The debris basket of a pool robot empties downward through this hinged floor. Datum: x from the robot's middle plane, y rearward, z up.

- Basket frame: 232 x 140 mm outside (y = 138 to 278), 2.4 mm walls, lower edge at z = 52.
- Hinge: 3 mm pins at y = 283, z = 57, in frame lugs from x = ±96 to ±100.4. It opens 98 degrees and stops there.
- Catch: a 12 mm wide nose on the frame's front, 1.2 mm proud, top at z = 72. Opened by one finger.
- A rubber inlet valve, 176 x 32 mm outside, is held in a neck from z = 49 to 72, centred at y = 173.
- Two springs, 13.6 mm inside, push up at x = ±98, y = 228.
- Rests at z = 48.7 under the edges carry it while the pump runs.
- Up to 9 kPa downward with blocked filters, about 240 N; 1 kg of wet debris when lifted out.
- Chlorinated water. 30,000 a year.

Catch and floor in one piece ask for a plastic that bends often without cracking, so I mould it in PP. PP is soft, though, and 240 N would bow a plain 3 mm plate between its rests. A grid of ribs 10 mm deep and 2 mm thick underneath stiffens the part behind the inlet.

The inlet is a spout with 2 mm walls up to z = 72, which gives the valve its neck. A lip 4.5 mm high stands inside the frame all round to keep dirt in; on the hinge side it leans for its swing, and stands 0.5 mm further in. With the lean alone its outer face would pass 8.78 mm from the pins' axis, but the wall's inner lower edge stands at 8.93 mm, so the two would rub by 0.15 mm some 13 degrees into the swing, and the pins' play gives only 0.1 mm. Set in, the face passes at 9.25 mm, which leaves 0.3 mm.

Pairs of ears embrace each frame lug with 0.25 mm a side, and their heels meet the basket's wall at 98 degrees. At the front a 42 mm wide tongue rises outside the frame. A window in it snaps over the nose, and a sloping lip above gives the finger a hold. Two tapered studs, 3 mm high, centre the springs.

The model, in FreeCAD:

```python
"""Basket floor. Ribbed underneath; against the pump's suction its edges bear on the chassis's rests."""

import math
import FreeCAD as App
import Part
from FreeCAD import Vector

DRAFT = 0.6
SPRINGS = [(98, 228), (-98, 228)]
SPRING_OUTER = 16
SPRING_WIRE = 1.2
BASKET = (-116, 116, 138, 278, 6)
BASKET_Z = (52, 232)
BASKET_WALL = 2.4
BASKET_FLOOR = 3
TRAP_HINGE = (BASKET[3] + 5, 57)
TRAP_PIN = (3, 12)
TRAP_LUG_X = 96
TRAP_LUG = 4.4
TRAP_OPEN = 98
SPOUT, SPOUT_TOP, CATCH_Z, CATCH_HALF, CATCH_WINDOW = (-90, 90, 155, 191, 6), 72, 72, 21, 8
FLOOR_LIP, FLOOR_RIB, FLOOR_RIBS_X, FLOOR_RIBS_Y = 4.5, 10, (-78, -26, 26, 78), (198, 216, 242, 267)


def tan(degrees):
    return math.tan(math.radians(degrees))


def polar(radius, degrees):
    return radius * math.cos(math.radians(degrees)), radius * math.sin(math.radians(degrees))


def rect(u0, u1, v0, v1, radius=0):
    return [(u0, v0, radius), (u1, v0, radius), (u1, v1, radius), (u0, v1, radius)]


def outline(corners, inset=0, z=0):
    """A closed line at height z through corners (u, v) or (u, v, radius), drawn in by inset."""
    points = [Vector(c[0], c[1], z) for c in corners]
    hand = math.copysign(1, sum(a.cross(b).z for a, b in zip(points, points[1:] + points[:1])))
    turns = []
    for k, point in enumerate(points):
        come = (point - points[k - 1]).normalize()
        go = (points[(k + 1) % len(points)] - point).normalize()
        angle = math.atan2(come.cross(go).z, come.dot(go))
        tip = point + Vector(-come.y - go.y, come.x + go.x, 0) * (hand * inset / (1 + come.dot(go)))
        radius = sum(corners[k][2:])
        if radius:
            radius = max(radius - inset * hand * math.copysign(1, angle), 0.3)
            reach = radius * math.tan(abs(angle) / 2)
            middle = tip + (go - come).normalize() * (radius / math.cos(angle / 2) - radius)
            turns.append([tip - come * reach, middle, tip + go * reach])
        else:
            turns.append([tip])
    edges = []
    for turn, following in zip(turns, turns[1:] + turns[:1]):
        if len(turn) == 3:
            edges.append(Part.Arc(*turn).toShape())
        edges.append(Part.LineSegment(turn[-1], following[0]).toShape())
    return Part.Wire(edges)


def prism(corners, start, end, inset=0, draft=0):
    """An outline extruded from height start to end; with draft it narrows toward end."""
    first = outline(corners, inset, start)
    if not draft:
        return Part.Face(first).extrude(Vector(0, 0, end - start))
    return Part.makeLoft([first, outline(corners, inset + abs(end - start) * tan(draft), end)], True, True)


def across(corners, half=250):
    """A side outline (y, z) extruded across the robot."""
    face = Part.Face(outline(corners))
    face.Placement = App.Placement(Vector(-half, 0, 0), App.Rotation(Vector(1, 1, 1), 120))
    return face.extrude(Vector(2 * half, 0, 0))


TRAP_HEEL = polar(8, math.degrees(math.acos((BASKET[3] - TRAP_HINGE[0]) / 8)) - TRAP_OPEN)  # meets the basket's wall when the floor is open
TRAP_EAR = [(TRAP_HINGE[0] + u, TRAP_HINGE[1] + v, *r) for u, v, *r in ((-9, -8), (2, -8), TRAP_HEEL, (-4.2, 4.2, 4), (-4.4, -5), (-9, -5))]
FINGER_LIP = [(BASKET[2] + u, CATCH_Z + v) for u, v in ((-1.9, 4.4), (-0.6, 5.9), (-4.6, 10.4), (-5.7, 9.3))]


def floor_lip():
    """It stands inside the frame all round; on the hinge's side it is set in by 0.5 mm and leans, to swing clear."""
    top, (x0, x1, y0, y1, r) = BASKET_Z[0], BASKET
    outer = [outline(rect(x0, x1, y0, y1 - lean, r), BASKET_WALL + gap, z) for lean, gap, z in ((0.5, 0.1, top), (1.8, 0.5, top + FLOOR_LIP))]
    inner = prism(rect(x0, x1, y0, y1 - 1.6, r), top, top + FLOOR_LIP, inset=BASKET_WALL + 2, draft=-1)
    return Part.makeLoft(outer, True, True).cut(inner)


def catch_taper():
    """The sides of the catch's window and of the finger lip over it."""
    return prism(rect(-CATCH_WINDOW, CATCH_WINDOW, BASKET[2] - 14, BASKET[2] + 1), BASKET_Z[0] - BASKET_FLOOR, CATCH_Z + 12, draft=3.5)


def spring_seat(x, y, z):
    """A tapered ring under the floor that centres a spring."""
    base, down = Vector(x, y, z), Vector(0, 0, -1)
    radius = (SPRING_OUTER - 2 * SPRING_WIRE - 0.8) / 2
    return Part.makeCone(radius, radius - 3 * tan(15), 3, base, down).cut(Part.makeCylinder(4.5, 3, base, down))


top = BASKET_Z[0]
under, tab = top - BASKET_FLOOR, BASKET[2] - 0.3

floor = prism(rect(*BASKET), under, top)
floor = floor.fuse([prism(rect(*SPOUT), top, SPOUT_TOP, draft=DRAFT), floor_lip()])

ribs = [prism(rect(-104, 104, y - 1, y + 1), under, under - FLOOR_RIB, draft=1) for y in FLOOR_RIBS_Y]
ribs += [prism(rect(x - 1, x + 1, FLOOR_RIBS_Y[0], FLOOR_RIBS_Y[-1]), under, under - FLOOR_RIB, draft=1) for x in FLOOR_RIBS_X]
floor = floor.fuse(ribs)
floor = floor.cut(prism(rect(*SPOUT), under, SPOUT_TOP, inset=2, draft=DRAFT))
floor = floor.fuse([spring_seat(x, y, under) for x, y in SPRINGS])

ears = [
    across(TRAP_EAR).common(prism(rect(s * x, s * (x + 3.65), 270, 300), under, top + 12, draft=DRAFT))
    for s in (1, -1)
    for x in (TRAP_LUG_X - 3.9, TRAP_LUG_X + TRAP_LUG + 0.25)
]
floor = floor.fuse(ears)
floor = floor.cut(Part.makeCylinder((TRAP_PIN[0] + 0.2) / 2, 260, Vector(-130, *TRAP_HINGE), Vector(1, 0, 0)))

floor = floor.fuse([
    prism(rect(-CATCH_HALF, CATCH_HALF, tab - 2, tab + 0.1), under, CATCH_Z + 6, draft=DRAFT),
    prism(rect(-CATCH_HALF, CATCH_HALF, tab - 1, tab + 2), under, top),
    across(FINGER_LIP).common(catch_taper().translated(Vector(0, 1, 0))),
])
floor = floor.cut(catch_taper().common(across(rect(100, 150, 0, CATCH_Z + 0.1))))

result = floor.removeSplitter()
Part.show(result)
```
